Two identical blocks face each other across a tractor's steering column and stop a motor from turning round it. Tubes vary from 32 to 46 mm in diameter, and one block must suit them all.

Datum: the tube's axis, and the mid-height plane of the blocks. Two M8 x 100 bolts lie in that plane, 28 mm to each side of the axis, and draw the pair together. Along with the blocks they clamp a 4 mm bracket, 84 mm wide, against one block's flat back; washers and nut take another 15 mm. The motor's underside is 22.5 mm above the plane.

The motor's peak torque is 18 N m. The nuts have nylon inserts; they get 6 N m on top of the torque that it takes to run them down, about 3.75 kN a bolt. The tube's paint shouldn't be crushed more than needed. The cab is dusty and sometimes wet. We use 40,000 blocks a year.

A round seat fits one tube; a vee fits a range. At 120° the vee touches each tube on two lines and stays shallow, so blocks, bracket and bolts fit the 100 mm length even on a 46 mm tube.

The four contact lines of a pair press with 17.3 kN in all. With friction of 0.15 that holds 42 N m on a 32 mm tube, the worst case, against 18 N m.

The block is 80 mm wide, 25 mm deep and 30 mm high. Its top stays 7.5 mm below the motor. The largest tube clears the bolts by 1 mm. A 12 mm radius at the vee's root avoids a notch and lies inside the contact lines of the smallest tube.

Behind the root 14.6 mm remain. Bolt pull bends it there with at most 3.75 × 20 = 75 N m, or 70 MPa, a quarter of 6061-T6's yield. Flat bar needs only sawing, one milled vee and two 9 mm holes. Aluminium doesn't rust and is softer on the tube than steel.

The model, in FreeCAD:

```python
"""Clamp block."""

import math
import FreeCAD as App
import Part
from FreeCAD import Vector

COLUMN_D = 42
CLAMP_W = 80
CLAMP_D = 25
CLAMP_H = 30
CLAMP_GAP = 24
CLAMP_BOLT_X = 28
VEE_ANGLE, VEE_ROOT = 120, 12  # the seats take column tubes of 32 to 46 mm; 6 N m on the nuts, beyond their running torque, holds 55 N m on a 42 mm tube
CLAMP_BACK = CLAMP_GAP / 2 + CLAMP_D

CLEARANCE = {3: 3.2, 4: 4.5, 6: 6.6, 8: 9}
half = math.radians(VEE_ANGLE / 2)
VEE_APEX = COLUMN_D / 2 / math.sin(half)

# as it sits on a 42 mm column tube
block = Part.makeBox(CLAMP_W, CLAMP_D, CLAMP_H, Vector(-CLAMP_W / 2, CLAMP_GAP / 2, -CLAMP_H / 2))

# vee with a rounded root
leg = VEE_ROOT / math.tan(half)
x, y = leg * math.sin(half), VEE_APEX - leg * math.cos(half)
left = Vector(-VEE_APEX * math.tan(half), 0, -CLAMP_H)
right = Vector(VEE_APEX * math.tan(half), 0, -CLAMP_H)
root_left = Vector(-x, y, -CLAMP_H)
root_top = Vector(0, VEE_APEX - VEE_ROOT * (1 / math.sin(half) - 1), -CLAMP_H)
root_right = Vector(x, y, -CLAMP_H)
outline = Part.Wire([
    Part.LineSegment(left, root_left).toShape(),
    Part.Arc(root_left, root_top, root_right).toShape(),
    Part.LineSegment(root_right, right).toShape(),
    Part.LineSegment(right, left).toShape(),
])
block = block.cut(Part.Face(outline).extrude(Vector(0, 0, 2 * CLAMP_H)))

for bolt_x in (-CLAMP_BOLT_X, CLAMP_BOLT_X):
    block = block.cut(Part.makeCylinder(CLEARANCE[8] / 2, 2 * CLAMP_BACK, Vector(bolt_x, 0, 0), Vector(0, 1, 0)))

result = block
Part.show(result)
```
